Turning an oven door's handle must pull the door shut. This part sits on the handle's spindle, on the door's inner side, and catches behind a roller on the cabinet. 2,000 a year.

Datum: the spindle's axis and the face of its bush, 18 across; z towards the cabinet.
- The spindle, 10 across, has an 8 mm square, its corners turned down to 9.6, from z = 4, where a shoulder stops the part, to 22.5. With the door latched, the square stands turned by 10° clockwise, seen from the cabinet, from the line to the roller. A washer of 12 and an M5 screw hold the part there.
- Round the spindle, a wave spring of 14.5 fills z = 0 to 4. It must not be pressed below 3.2.
- The roller, 11 across, stands 16.7 from the axis. Its far side, behind which we catch, is at z = 17.5.
- The catch must draw the door in by at least 3 mm within an eighth of a turn, from either side.
- An M3 screw, opposite the catch, pins the part to the square.
- Stay below z = 25, and within 20 of the axis.

The pull is at most 145 N.

Hub, neck and a sloped catch in one piece would take much milling. At 2,000 a year I cast it in 304 by lost wax, then broach the square and polish the ramps.

The catch is a quarter fan of radius 19. Its middle, 6 wide, is flat at z = 17.5 and rests behind the roller. To both sides it slopes away, so that at the roller's distance the fan's edge lies 3.5 nearer the cabinet: that is the pull-in. The steepest slope is about 21°.

Fan and neck are 5.5 thick in the middle. The neck is 12 wide and, with its sloped edges, 5.2 thick on average. The roller pulls 8.2 outside the hub: 145 × 8.2 / (12 × 5.2² / 6) = 22 MPa.

The hub is 17 across and 22.2 long. A pocket of 15, 3.2 deep, takes the spring. Its rim stands 0.8 off the bush and lands there before the spring is pressed too far. The square is turned 10° to the fan, and the M3 hole with it.

The part in FreeCAD (millimetres):

```python
"""Latch cam. Hub with a quarter fan on a neck; the fan's ramps ride up behind the cabinet's roller.

z = 0 is the hub's rim, 0.8 from the bush's face; the roller lies towards -y.
"""

import math
import FreeCAD as App
import Part
from FreeCAD import Vector

SHEET = 1
M3 = 3
DOOR_T = 22
DOOR_FRONT = -58
INNER_Z = DOOR_T + SHEET
SPINDLE_FLATS = 8
BUSH_FLANGE = 1
WAVE_GAP, WAVE_POCKET, WAVE_BORE = 4, 3.2, 15  # the cam's hub lands on the bush at the spring's working height
CAM_SEAT_Z = INNER_Z + BUSH_FLANGE + WAVE_GAP
CAM_Z = CAM_SEAT_Z - WAVE_POCKET
CAM_HUB = 17
CAM_L = 22.2
CAM_R = 19
CAM_NECK = 12
CAM_ROOT = 9.5
CAM_RAMP = 4.5
STOP_TILT = 10
STOP_Z = 6
SQUARE_R = 1
ROLLER_D = 11
ROLLER_OUT = 22

FLATS = App.Rotation(Vector(0, 0, 1), -STOP_TILT)


def spindle_square():
    half = SPINDLE_FLATS / 2
    square = Part.makeBox(SPINDLE_FLATS, SPINDLE_FLATS, CAM_L, Vector(-half, -half, 0))
    corners = [e for e in square.Edges if e.BoundBox.ZLength > CAM_L / 2]
    square = square.makeFillet(SQUARE_R, corners)
    return square.transformed(App.Placement(Vector(), FLATS).toMatrix())


face = -DOOR_FRONT - ROLLER_OUT + ROLLER_D / 2 - CAM_Z
tip = CAM_R * math.sin(math.radians(45))

# fan and neck, with the corners between them rounded
neck = CAM_NECK / 2
round_r = 1
mid = round_r * (1 - math.sin(math.radians(45)))


def at(x, y):
    return Vector(x, y, face)


fan = Part.Wire([
    Part.LineSegment(at(-neck, 0), at(neck, 0)).toShape(),
    Part.LineSegment(at(neck, 0), at(neck, -CAM_ROOT + round_r)).toShape(),
    Part.Arc(at(neck, -CAM_ROOT + round_r), at(neck + mid, -CAM_ROOT + mid), at(neck + round_r, -CAM_ROOT)).toShape(),
    Part.LineSegment(at(neck + round_r, -CAM_ROOT), at(CAM_ROOT, -CAM_ROOT)).toShape(),
    Part.LineSegment(at(CAM_ROOT, -CAM_ROOT), at(tip, -tip)).toShape(),
    Part.Arc(at(tip, -tip), at(0, -CAM_R), at(-tip, -tip)).toShape(),
    Part.LineSegment(at(-tip, -tip), at(-CAM_ROOT, -CAM_ROOT)).toShape(),
    Part.LineSegment(at(-CAM_ROOT, -CAM_ROOT), at(-neck - round_r, -CAM_ROOT)).toShape(),
    Part.Arc(at(-neck - round_r, -CAM_ROOT), at(-neck - mid, -CAM_ROOT + mid), at(-neck, -CAM_ROOT + round_r)).toShape(),
    Part.LineSegment(at(-neck, -CAM_ROOT + round_r), at(-neck, 0)).toShape(),
])
cam = Part.Face(fan).extrude(Vector(0, 0, CAM_L - face))

ramps = Part.makePolygon([
    Vector(-tip - 1, 0, face + CAM_RAMP),
    Vector(-3, 0, face),
    Vector(3, 0, face),
    Vector(tip + 1, 0, face + CAM_RAMP),
    Vector(tip + 1, 0, CAM_L),
    Vector(-tip - 1, 0, CAM_L),
    Vector(-tip - 1, 0, face + CAM_RAMP),
])
cam = cam.common(Part.Face(ramps).extrude(Vector(0, -CAM_R - 1, 0)))

cam = cam.fuse(Part.makeCylinder(CAM_HUB / 2, CAM_L)).removeSplitter()
cam = cam.cut(Part.makeCylinder(WAVE_BORE / 2, WAVE_POCKET))  # seat of the wave spring
cam = cam.cut(spindle_square())
cam = cam.cut(Part.makeCylinder(M3 / 2, CAM_HUB / 2, Vector(0, 0, STOP_Z), FLATS.multVec(Vector(0, 1, 0))))

result = cam.removeSplitter()
Part.show(result)
```
